This fitting joins a leg of a drone's landing gear to its skid. Both are carbon tubes, 20 mm across; the leg's wall is 1.5 mm. Their axes cross at a right angle, and that crossing is the datum. The leg ends 12 mm from it. The skid runs straight through; its wall is 1 mm. On the aircraft the leg leans 22° inboard as it rises.

A hard landing puts up to 720 N through each leg. The ground lies 16 mm below the skid's axis, and nothing of the fitting may touch it. The skid stands on a rubber buffer at each end. Its two legs are 204 mm apart, each about 140 mm from the nearer buffer. A broken leg must come out with a hex key and a spanner while the fitting stays on the skid. Do not drill the tubes here.

It will see water, grit and frost. Each aircraft has four, which makes 400 a year.

Two crossing bores and a clamp slit make a complicated mould. PA12 printed from powder gives all three at once, is tough, and does not corrode against carbon.

The sleeve round the skid is 44 mm long and 25 mm across, so its underside clears the ground by 3.5 mm at rest. Its bore is 20.4 mm, which leaves 0.2 mm all round for glue: this joint stays.

In a hard landing 3.5 mm is not enough. The skid's section has a second moment of 2,700 mm⁴, and its modulus is about 100 GPa. With 720 N at each leg it sags 720 × 140² × (3 × 484 − 4 × 140) / (6 × 100,000 × 2,700) = 7.8 mm between its buffers, if the fittings turn freely. The legs hold them back in part, but the nylon sockets are soft and the rubber gives too, so the sleeve can strike the ground. A sleeve cut open below would not cure this, as the skid itself has only 6 mm under it. The buffers' designer is therefore asked for buffers 50 mm across instead of 32. They hold the skid's axis 25 mm up instead of 16, which leaves 12.5 mm at rest. The sleeve's end toward the other leg sags 0.8 mm more than its middle, so the rubber may give up to 12.5 − 7.8 − 0.8 = 3.9 mm under 720 N. The aircraft then stands 9 mm higher, and the fitting stays the same. With the present buffers the need is missed.

The leg's socket is 38 mm deep. Its floor lies 12 mm from the skid's axis, with 1.8 mm of nylon above the skid bore, backed by the skid itself. The leg's end has 87 mm² of section, of which 5 mm² lie over the drain, so 720 N presses on the floor with about 9 MPa.

To release the leg, one side of the socket is slit 1.5 mm wide and 28 mm down. An M3 screw through a lug across the slit clamps the tube without a hole in it. A small chamfer at the mouth leads the leg in.

The socket's bore is 20.2 mm. Its lowest 10 mm lie below the slit, where loosening the screw does not ease them. A printed bore can come out 0.2 mm tight, and at 20 mm, the tube's own size, the leg would jam. The clamp takes up the play by closing the slit about 0.6 mm at the bore.

Without a drain, those lowest 10 mm would also hold the water that comes in by the slit, and frost could split them. A 3 mm hole lets it out through the inboard wall, which is the lower one. Its axis lies level with the socket's floor, so that it passes under the tube's edge, and it ends 2 mm inside the tube's wall.

CAD program (CadQuery, mm):

```python
"""Tee. The skid runs along y, the leg along z; the clamp lug faces inboard."""

import cadquery as cq

LEAD_IN = 0.5
BOND_PLAY = 0.2
LEG_PLAY = 0.2  # so that a tight print still takes the leg; the clamp closes it
TUBE_D = 20
SLEEVE_D, TEE_L, TEE_H, TEE_SEAT, TEE_LUG, TEE_SLIT = 25, 44, 50, 12, (9, 11, 13), 1.5
TEE_DRAIN_D, TEE_DRAIN_L = 3, 6
M3_CLEAR = 3.4

TEE_SCREW = (-SLEEVE_D / 2 - TEE_LUG[0] / 2 + 1, 0, TEE_H - TEE_LUG[2] / 2 - 1)
TEE_DRAIN = (-SLEEVE_D / 2, 0, TEE_SEAT)  # level with the socket's floor, in its lower wall; passes under the leg's edge

skid = cq.Workplane("XZ").circle(SLEEVE_D / 2).extrude(TEE_L / 2, both=True).edges("%CIRCLE").chamfer(1)
leg = cq.Workplane("XY").circle(SLEEVE_D / 2 - 0.2).extrude(TEE_H).rotate((0, 0, 0), (0, 0, 1), 90)
lug = cq.Workplane("XY").box(TEE_LUG[0] + 3, *TEE_LUG[1:]).translate((TEE_SCREW[0] + 1.5, 0, TEE_SCREW[2]))

tube = cq.Workplane("XZ").circle(TUBE_D / 2 + BOND_PLAY).extrude(TEE_L / 2, both=True)
slit = (
    cq.Workplane("XY")
    .box(SLEEVE_D, TEE_SLIT, TEE_H / 2 + 3, centered=(True, True, False))
    .translate((-SLEEVE_D / 2, 0, TEE_H / 2 - 3))
)
screw = cq.Workplane("XZ", origin=TEE_SCREW).circle(M3_CLEAR / 2).extrude(TEE_LUG[1] / 2, both=True)
drain = cq.Workplane("YZ", origin=TEE_DRAIN).circle(TEE_DRAIN_D / 2).extrude(TEE_DRAIN_L)

result = (
    skid.union(leg)
    .union(lug)
    .cut(tube)
    .faces(">Z")
    .workplane(origin=(0, 0, TEE_H))
    .cskHole(TUBE_D + LEG_PLAY, TUBE_D + LEG_PLAY + 2 * LEAD_IN, 90, depth=TEE_H - TEE_SEAT)
    .cut(slit)
    .cut(screw)
    .cut(drain)
)
```
